The front half of a robot's forearm rolls about its long axis and carries a wrist that bends on a cross axis. Origin on the cross axis; x forward, y left, z up; mm.

- Rear: roll shaft, 64 across, ends at x = -185; eight M4 on a 46 circle and a 4 mm dowel at y = 23. Fixed half's face: x = -188; a 4 mm pin put into it at y, z = (18, -48) sets zero roll. A 10 mm harness enters through its middle.
- Wrist: 60 wide about y = 0, sweeps a radius of 41, has a round nose of 65, bends ±120°.
- Right: gear unit of 70, its 83 mm carrier seated at y = -40.
- Left: bearing 65 × 7, from y = 31 to 38.
- Two motors, 40 square and up to 90 long, lie crosswise. Shafts at x, z = (-143.5, 24) and (-96.3, -23.1); mounting faces at y = -38.2 and 30.2.
- Three air valves, 68 long, with outlets on top.
- Beside the outlets: a round ten-pin socket at x, y = (-111, -25), 16 mm hole, four M3 on a 21 mm square.
- Peak torques: 56 N m in roll, 51 N m in bend.
- Drives serviceable from both sides.
- 800 a year.

The part is a hollow box that ends in two cheeks, with openings on both sides. That suits a sand casting in A356 on two cores: one shapes the notch for the wrist, the other the motor room behind it. Walls are 4 mm.

The body is 92 mm wide, so the rear of each motor reaches past a side face into a cover. The cheeks are machined 62 mm apart, which leaves 1 mm on each side of the wrist. The notch lets the wrist swing just past 120°, and the nose then meets its end as a hard stop.

The rear wall is 12 mm thick and takes the eight M4 screws. At 4 kN each, so that their heads don't crush the casting, they grip with 0.15 × 8 × 4,000 × 0.023 = 110 N m, nearly twice the peak roll torque. Their heads lie inside, behind the notch, so eight holes of 8 mm lead a long driver to them from the front.

CAD program (CadQuery, mm):

```python
"""Fork."""

import math
import cadquery as cq

RANGE = {"J5": (-120, 120)}
FOREARM_L = 405
SEAM_X = 218  # J3 to the rolling seam
GAP = 1  # between links that turn on each other
STOCK = 2  # on cast faces that are machined
DRAFT = 1.2
LEAD = 0.5  # lead-in chamfer
SLIDE = 0.02  # play of a bearing ring or a dowel that goes in and comes out by hand
PITCH = {2: 0.4, 2.5: 0.45, 3: 0.5, 4: 0.7, 5: 0.8, 6: 1, 8: 1.25, 10: 1.5, 12: 1.75}
CLEAR = {2: 2.4, 2.5: 2.9, 3: 3.4, 4: 4.5, 5: 5.5, 6: 6.6, 8: 9}
SIZE_20_D, SIZE_20_PIN = 70, 3  # reducer of J5
DOWEL_DEPTH = {2: 3, 2.5: 5, 3: 4, 4: 6, 5: 8}  # in each of two pieces
PILOT_H = 2  # spigots that centre a reducer, at its input and its output
HOLLOW_OUT_PCD = 46
BELT_PITCH = 3
BELT_W = 6
BELT_TEETH = {"J5": 121, "J6": 90}
SMALL_TEETH = 24
PULLEY_HUB = 6
PULLEY_FLANGE = 0.75
PULLEY_FACE = 7
PULLEY_Z = 3
BELT_Z = PULLEY_Z + PULLEY_HUB + PULLEY_FLANGE + PULLEY_FACE / 2  # middle of a belt above its motor's flange
BELT_TILT = {"J5": 9.5, "J6": 13.5}
BRACKET_EAR = 28
BRACKET_W = 34
BRACKET_PITCH = 24
CHEEK_BEARING = (50, 65, 7)
SEAM_BEARING = (60, 78, 10)
BEAM_Y = (-65, 57)
BEAM_H = 105
PARTING_Y = sum(BEAM_Y) / 2
FORK_BORE = 36
FORK_X = SEAM_X - FOREARM_L
FORK_Y, CHEEK_R, FORK_KNEE, FORK_WALL, FORK_REAR = (-50, 42), 46, -100, 4, 12
SIDE_SCREWS = [(41, 0), (-58, 44), (-58, -44), (-180, 45), (-180, -45)]
WRIST_R, WRIST_W, NOSE_D, NOSE_X = 41, 60, 65, (52, 68, 73)
CHEEK_Y = WRIST_W / 2 + GAP
J5_SEAT = -40
J5_CARRIER_D = 83
J5_CARRIER_T = 6
J5_CARRIER_FLAT = 36.5
J5_CARRIER_PCD = 77
BELT_ROOM = 2  # beside each edge of a wrist belt
J5_PIN, CHEEK_RELIEF = (0, J5_CARRIER_PCD / 2), 1.5  # the cheeks are cast back round their two machined faces
CROSS_SEAT = 38
SHAFT_COLLAR = 1.2
HAND_SOCKET_AT, DECK_TOP, DECK_UNDER = (-111, -25), 50.5, 45.5
HAND_PITCH = 21
HAND_WAY = 16
CLAMP_AT = (-165, 20)  # thread in the fork's underside
DRIVER_WAY, BLANK_X, BLANK_L = 8, -55.5, 5  # ways to the J4 bolts, and the plugs that shut them
ZERO_NOTCH_W = 40
ZERO_NOTCH_L = 8
ZERO_NOTCH_H = 9
ZERO_NOTCH_R = 4.5
VALVE_X, VALVE_Y, PORT_PITCH, LINE_AT = (-81, -91.5, -102), 5, 9, (-114, 18)
MANIFOLD_X = (-120, -75.5)
MANIFOLD_Y = (-13.5, 24.5)
OUTLETS = [(x, VALVE_Y + side * PORT_PITCH) for x in VALVE_X for side in (-1, 1)]
STAY_W = 20
STAY_SCREWS = [(0, -5), (0, 5)]  # a stay's two ties stand as far apart


def sin(angle):
    return math.sin(math.radians(angle))


def cos(angle):
    return math.cos(math.radians(angle))


def tan(angle):
    return math.tan(math.radians(angle))


def polar(r, angle):
    return r * cos(angle), r * sin(angle)


def ring(pcd, count):
    """A bolt circle whose holes straddle the x axis."""
    return [polar(pcd / 2, (k + 0.5) * 360 / count) for k in range(count)]


def square(pitch):
    return [(x * pitch / 2, y * pitch / 2) for x, y in ((1, 1), (-1, 1), (-1, -1), (1, -1))]


def level(z, side=1, x=0, y=0):
    return cq.Plane(origin=(x, y, z), xDir=(1, 0, 0), normal=(0, 0, side))


def across(y, side=1, x=0, z=0):
    return cq.Plane(origin=(x, y, z), xDir=(1, 0, 0), normal=(0, side, 0))


def ahead(x, side=1, y=0, z=0):
    return cq.Plane(origin=(x, y, z), xDir=(0, 1, 0), normal=(side, 0, 0))


def side_view(y):
    """Sketch plane at y whose coordinates are x and z."""
    return across(y, -1)


def block(plane, u0, u1, v0, v1, depth, radius=0):
    """A rectangle extruded along the plane's normal, with its upright edges rounded."""
    body = cq.Workplane(plane).center((u0 + u1) / 2, (v0 + v1) / 2).rect(u1 - u0, v1 - v0).extrude(depth)
    if radius:
        body = body.edges(cq.selectors.ParallelDirSelector(plane.zDir)).fillet(radius)
    return body


def rod(d, z0, z1, plane):
    """A round bar along the plane's normal."""
    return cq.Workplane(plane).workplane(offset=z0).circle(d / 2).extrude(z1 - z0)


def hole_profile(kind, d, depth):
    r = d / 2
    if kind == "tap":
        core, floor = r - PITCH[d] / 2, depth + 2 * PITCH[d]
        return [(0, 0), (r, 0), (r, -depth), (core, -depth), (core, -floor), (0, -floor - core * tan(20))]
    if kind == "ream":
        return [(0, 0), (r, 0), (r, -depth), (r - 0.1, -depth), (r - 0.1, -depth - 0.6), (0, -depth - 0.6 - (r - 0.1) * tan(20))]
    if kind == "bore":
        return [(0, 0), (r + LEAD, 0), (r, -LEAD), (r, -depth), (0, -depth)]
    return [(0, 0), (r, 0), (r, -depth), (0, -depth - r * tan(20) * (kind == "drill"))]


def holes(kind, plane, d, depth, spots=((0, 0),)):
    """The metal that holes take away, down from the plane."""
    hole = cq.Workplane("XZ").polyline(hole_profile(kind, d, depth)).close().revolve(360, (0, 0), (0, 1)).val()
    places = [cq.Plane(origin=plane.toWorldCoords(tuple(spot)), normal=plane.zDir) for spot in spots]
    return cq.Workplane(plane).newObject([hole.moved(cq.Location(place)) for place in places])


def belt_span(joint):
    """Distance between the pulleys of a belt."""
    return (BELT_TEETH[joint] - SMALL_TEETH) * BELT_PITCH / 2


J5_MOTOR_AT, J6_MOTOR_AT = polar(belt_span("J5"), 180 - BELT_TILT["J5"]), polar(belt_span("J6"), 180 + BELT_TILT["J6"])
BELT_RISE = SHAFT_COLLAR + PULLEY_FLANGE + PULLEY_FACE / 2  # middle of a belt above the foot of the pulley shaft's collar
J5_MOTOR_Y, J6_MOTOR_Y = J5_SEAT - J5_CARRIER_T - BELT_RISE + BELT_Z, CROSS_SEAT + BELT_RISE - BELT_Z
J5_EARS = [(J5_MOTOR_AT[0] - BRACKET_EAR, J5_MOTOR_AT[1] + side * BRACKET_PITCH / 2) for side in (-1, 1)]
J6_EARS = [(J6_MOTOR_AT[0] + BRACKET_EAR, J6_MOTOR_AT[1] + side * BRACKET_PITCH / 2) for side in (-1, 1)]
FORK_STAY, FORK_EARTH = (-138, 21, -17.5), (-140, 21, -29.5)  # ledge on the floor
FORK_STAY_SEAT = cq.Plane(origin=FORK_STAY, xDir=(0, 0, -1), normal=(0, 1, 0))


def fork_section(y, inset=0, rear=FORK_X):
    """The side outline of the fork and its covers: level at the seam, tapering to the round of the cheeks."""
    lean = math.degrees(math.atan((BEAM_H / 2 - CHEEK_R) / -FORK_KNEE))
    r, high = CHEEK_R - inset, BEAM_H / 2 - inset
    x, z = polar(r, 90 - lean)
    knee = x - (high - z) / tan(lean)
    outline = (
        cq.Workplane("XY")
        .moveTo(x, z)
        .lineTo(knee, high)
        .lineTo(rear, high)
        .lineTo(rear, -high)
        .lineTo(knee, -high)
        .lineTo(x, -z)
        .threePointArc((r, 0), (x, z))
        .close()
        .val()
    )
    face = cq.Face.makeFromWires(outline)
    knees = [vertex for vertex in face.Vertices() if abs(vertex.X - knee) < 1]
    return face.fillet2D(600 - inset, knees).moved(cq.Location(side_view(y))).outerWire()


def fork_body(wall, rear, past):
    sections = []
    for y in (FORK_Y[0] - past, PARTING_Y, FORK_Y[1] + past):
        lean_in = abs(y - PARTING_Y) * tan(DRAFT)
        sections.append(fork_section(y, wall + lean_in, rear + lean_in))
    return cq.Workplane(obj=cq.Solid.makeLoft(sections, True))


def notch(wall=0):
    """What the wrist sweeps between the cheeks; the nose stops against its ends."""
    swing, half, r = RANGE["J5"][1] + 1, CHEEK_Y + CHEEK_RELIEF + wall, NOSE_D / 2 + 1.5 + wall
    room = rod(2 * (WRIST_R + 2 + wall), -half, half, across(0))
    room = room.union(
        cq.Workplane(side_view(-half))
        .polyline([(0, 0), polar(75, -swing), (60, -65), (60, 65), polar(75, swing)])
        .close()
        .extrude(-2 * half)
    )
    for side in (-1, 1):
        way = cq.Plane(origin=(0, 0, 0), xDir=(0, 1, 0), normal=(cos(swing), 0, side * sin(swing)))
        neck = rod(2 * r, 0, 85, way)
        for edge in (-1, 1):
            neck = neck.cut(block(way, *sorted((edge * half, edge * (r + 1))), -r, r, NOSE_X[0] - 3 - wall))
        room = room.union(neck)
    return room


def j5_carrier_outline(grow):
    return (
        cq.Sketch()
        .circle(J5_CARRIER_D / 2 + grow)
        .push([(J5_CARRIER_FLAT + grow + 10, 0)])
        .rect(20, J5_CARRIER_D, mode="s")
        .reset()
        .vertices()
        .fillet(6.5)
    )


def fork_core():
    """The notch, and behind it the room for the wrist motors and the valves."""
    y0, y1 = FORK_Y[0] - 2 * STOCK, FORK_Y[1] + 2 * STOCK
    x, y, z = FORK_STAY
    core = fork_body(FORK_WALL, FORK_X + FORK_REAR + STOCK - 1, 2 * STOCK)
    core = core.cut(block(side_view(y0), -48, 60, -60, 60, y0 - y1))
    core = core.cut(notch(FORK_WALL))
    for u, v in SIDE_SCREWS[1:]:  # bosses for the covers
        for start in (y0, y1 - 16):
            core = core.cut(block(side_view(start), u - 5, u + 12, *sorted((v - math.copysign(4.5, v), v * 1.5)), -16, 4))
    # ledges for the motor plates
    core = core.cut(block(side_view(J5_MOTOR_Y - STOCK), FORK_X, J5_EARS[0][0] + 5.5, J5_EARS[0][1] - 6, 60, -11, 4))
    core = core.cut(block(side_view(J6_MOTOR_Y + STOCK), J6_EARS[0][0] - 5.5, -40, -60, J6_EARS[1][1] + 6, 9, 4))
    core = core.cut(block(side_view(y + STOCK), x - STAY_W / 2, x + STAY_W / 2, -60, z + 5, 10, 4))
    # pad over the manifold
    core = core.cut(block(level(DECK_UNDER - 1.5), MANIFOLD_X[0] - 4, -60, MANIFOLD_Y[0] - 3, y1 + 1, 10))
    # boss of the hand socket, short of the J5 motor plate
    half = (HAND_PITCH + 5.5) / 2
    core = core.cut(block(level(DECK_UNDER, 1, *HAND_SOCKET_AT), -half, half, -half, half, 10, 2.5))
    core = core.cut(block(level(-BEAM_H / 2), FORK_X, CLAMP_AT[0] + 5, CLAMP_AT[1] - 5, CLAMP_AT[1] + 5, 11, 4))
    # bosses of the blanking plugs
    for spot in ring(HOLLOW_OUT_PCD, 8):
        core = core.cut(rod(DRIVER_WAY + 6, BLANK_X - BLANK_L - 1, -40, ahead(0, 1, *spot)))
    core = core.union(notch())
    for side in (-1, 1):  # bevelled pads on the cheeks
        pad = cq.Solid.makeCone(WRIST_R + 3, WRIST_R + 3 - 2 * STOCK, 2 * STOCK, cq.Vector(0, side * (CHEEK_Y + STOCK), 0), cq.Vector(0, -side, 0))
        core = core.cut(cq.Workplane(obj=pad))
    core = core.union(rod(SIZE_20_D - 2 * STOCK, y0, 0, across(0)))
    core = core.union(rod(CHEEK_BEARING[1] - 4 - 2 * STOCK, 0, y1, across(0)))
    # the carrier's seat is cored, so that the cheek freezes evenly
    return core.union(cq.Workplane(side_view(y0)).placeSketch(j5_carrier_outline(1 - STOCK)).extrude(y0 - J5_SEAT + STOCK))


def plate_seat(x, z, y, side, depth):
    wide, tall = [
        block(side_view(y), *sorted((x + side * 8, x + side * reach)), z - half, z + half, depth, 4.5)
        for reach, half in ((BRACKET_EAR + 8.5, BRACKET_W / 2 + 0.5), (BRACKET_EAR, 22))
    ]
    return wide.add(tall)


def belt_way(y, tilt, depth):
    return block(side_view(y), -75, 0, -15, 15, depth, 6.5).rotate((0, 0, 0), (0, 1, 0), tilt)


def side_face(y, depth):
    return block(side_view(y), FORK_X - 4, CHEEK_R + 1, -BEAM_H / 2, BEAM_H / 2, depth)


right, left = FORK_Y
rear, deck = ahead(FORK_X, -1), level(DECK_TOP)
j5_way, j6_way = J5_MOTOR_Y - BELT_Z + BELT_W / 2 + BELT_ROOM, J6_MOTOR_Y + BELT_Z - BELT_W / 2 - BELT_ROOM

fork = fork_body(0, FORK_X - STOCK - 1, STOCK).cut(fork_core())

fork = (
    fork
    # right side
    .cut(side_face(right, STOCK + 0.5))
    # seat of the J5 carrier
    .cut(cq.Workplane(side_view(J5_SEAT)).placeSketch(j5_carrier_outline(1.1)).extrude(J5_SEAT - right))
    # way of the J5 belt
    .cut(belt_way(j5_way, BELT_TILT["J5"], j5_way - right))
    # seat of the J5 reducer
    .cut(holes("bore", side_view(J5_SEAT), SIZE_20_D, -J5_SEAT - CHEEK_Y + 1))
    # inner face of the right cheek
    .cut(holes("back", side_view(-CHEEK_Y), 2 * WRIST_R + 3, STOCK + 1))
    # seat of the J5 motor plate
    .cut(plate_seat(*J5_MOTOR_AT, J5_MOTOR_Y, -1, J5_MOTOR_Y - right))
    # threads and dowel hole for the carrier
    .cut(holes("tap", side_view(J5_SEAT), 3, 7, ring(J5_CARRIER_PCD, 4)))
    .cut(holes("ream", side_view(J5_SEAT), SIZE_20_PIN + SLIDE, DOWEL_DEPTH[SIZE_20_PIN] + 0.5, [J5_PIN]))
    # threads for the J5 motor plate
    .cut(holes("tap", side_view(J5_MOTOR_Y), 4, 10.5, J5_EARS))
    # threads for the right cover
    .cut(holes("tap", side_view(right), 3, 7, SIDE_SCREWS))
)

fork = (
    fork
    # left side
    .cut(side_face(left, -STOCK - 0.5))
    # way of the J6 belt
    .cut(belt_way(j6_way, -BELT_TILT["J6"], j6_way - left))
    # seat of the cheek bearing
    .cut(holes("bore", across(left), CHEEK_BEARING[1] + SLIDE, left - CHEEK_Y + 1))
    # inner face of the left cheek
    .cut(holes("back", across(CHEEK_Y), 2 * WRIST_R + 3, STOCK + 1))
    # seat of the J6 motor plate
    .cut(plate_seat(*J6_MOTOR_AT, J6_MOTOR_Y, 1, J6_MOTOR_Y - left))
    # seat of the manifold
    .cut(block(side_view(MANIFOLD_Y[0] - 0.5), MANIFOLD_X[0] - 12, MANIFOLD_X[1] + 7, DECK_UNDER - 16, DECK_UNDER, MANIFOLD_Y[0] - 0.5 - left, 6.5))
    # ledge of the stay
    .cut(block(FORK_STAY_SEAT, -9, 20, -STAY_W / 2 - 3, STAY_W / 2 + 3, STOCK + 0.5, 6.5))
    # threads for the J6 motor plate
    .cut(holes("tap", across(J6_MOTOR_Y), 4, 10.5, [(x, -z) for x, z in J6_EARS]))
    # threads for the stay and the earth screw
    .cut(holes("tap", FORK_STAY_SEAT, 4, 9.5, STAY_SCREWS))
    .cut(holes("tap", across(FORK_EARTH[1], 1, FORK_EARTH[0], FORK_EARTH[2]), 4, 9.5))
    # threads for the left cover
    .cut(holes("tap", across(left), 3, 7, [(x, -z) for x, z in SIDE_SCREWS]))
)

fork = (
    fork
    # face at the seam
    .cut(block(ahead(FORK_X), right - 1, left + 1, -BEAM_H / 2 - 1, BEAM_H / 2 + 1, -STOCK - 1.5))
    # pilot for the J4 shaft
    .cut(holes("bore", rear, SEAM_BEARING[0] + 4, 2))
    # notch for the zero pin
    .cut(block(ahead(FORK_X + ZERO_NOTCH_L), -ZERO_NOTCH_W / 2, ZERO_NOTCH_W / 2, -BEAM_H / 2 - 6, ZERO_NOTCH_H - BEAM_H / 2, -ZERO_NOTCH_L, ZERO_NOTCH_R))
    # way of the harness
    .cut(holes("sink", rear, FORK_BORE, FORK_REAR + STOCK + 2))
    # seat of the bolt heads
    .cut(holes("back", ahead(FORK_X + FORK_REAR, -1), HOLLOW_OUT_PCD + 8, STOCK + 1))
    # holes for the J4 bolts, and their dowel
    .cut(holes("drill", rear, CLEAR[4], FORK_REAR + STOCK + 1, ring(HOLLOW_OUT_PCD, 8)))
    .cut(holes("ream", ahead(FORK_X + PILOT_H, -1), 4 + SLIDE, DOWEL_DEPTH[4] + 0.5, [(HOLLOW_OUT_PCD / 2, 0)]))
    # driver's ways to the J4 bolts
    .cut(holes("sink", ahead(8 - WRIST_R), DRIVER_WAY, 34, ring(HOLLOW_OUT_PCD, 8)))
)

fork = (
    fork
    # deck for the outlets
    .cut(block(deck, HAND_SOCKET_AT[0] - 16, VALVE_X[0] + 7, HAND_SOCKET_AT[1] - 16, LINE_AT[1] + 8, 2.5, 8.5))
    # holes for the air outlets
    .cut(holes("drill", deck, CLEAR[5], DECK_TOP - DECK_UNDER + 1, [*OUTLETS, LINE_AT]))
    # way of the hand socket, and its threads
    .cut(holes("drill", deck, HAND_WAY, DECK_TOP - DECK_UNDER + 0.5, [HAND_SOCKET_AT]))
    .cut(holes("tap", level(DECK_TOP, 1, *HAND_SOCKET_AT), 3, DECK_TOP - DECK_UNDER + 2.5, square(HAND_PITCH)))
    # threads for the user's bracket
    .cut(holes("tap", level(BEAM_H / 2), 5, 8, [(FORK_X + 7, y) for y in (-18, 18)]))
    # thread for a cable clamp
    .cut(holes("tap", level(-BEAM_H / 2, -1, *CLAMP_AT), 4, 7))
)

result = fork
```
